Two parallel rails of 30 mm square tube form the front and rear edges of an open rack for carton blanks. Cross members must keep them at their distance and stop the two sides leaning separately. The rails' facing sides are 230 mm apart. Blanks are lifted in from above, so nothing may rise over the rails' tops. People lean on the rack while loading it; count on 300 N at the middle of one cross member. It will be wiped down daily. Each machine takes three, which makes 720 a year.

Leaning with 300 N gives 300 N x 230 mm / 4 = 17 N m, under 10 MPa in a 30 x 30 x 2 mm tube. The load is small, so the joint decides the section. With the same 30 mm square as the rails, the top lies flush and blanks slide over it. The weld also gets the rail's full height, which is what keeps the two sides from leaning apart.

A flat strip would hold the distance with less metal, but would flex at its ends and let the rails move separately.

The piece is sawn square to 230 mm from 304 tube. It then sets the rails' spacing in the weld fixture, and the rails close both its ends. No drilling or coating follows.

The part in build123d (millimetres):

```python
"""Rack tie."""

from build123d import *

TUBE_R = 4  # corner radius of box tube
DEPTH = 1900
TUBE = 80
TUBE_WALL = 2.5
LIGHT_WALL = 2
REAR_Y = DEPTH - TUBE / 2
RACK_Y = REAR_Y
RACK_FRONT_Y = 1600
RACK_TUBE = 30
CUT = Mode.SUBTRACT
ACROSS = {"X": Plane.YZ, "Y": Plane.ZX, "Z": Plane.XY}


def tube(axis, length, w, h=None, wall=TUBE_WALL):
    """Box tube from the origin along the axis; w lies along the next axis."""
    with BuildSketch(ACROSS[axis]) as section:
        RectangleRounded(w, h or w, TUBE_R)
        RectangleRounded(w - 2 * wall, (h or w) - 2 * wall, TUBE_R - wall, mode=CUT)
    extrude(section.sketch, length)


axis = "Y"
length = RACK_Y - RACK_FRONT_Y - RACK_TUBE
size = RACK_TUBE

with BuildPart() as bar:
    tube(axis, length, size, wall=LIGHT_WALL)

result = bar.part
```
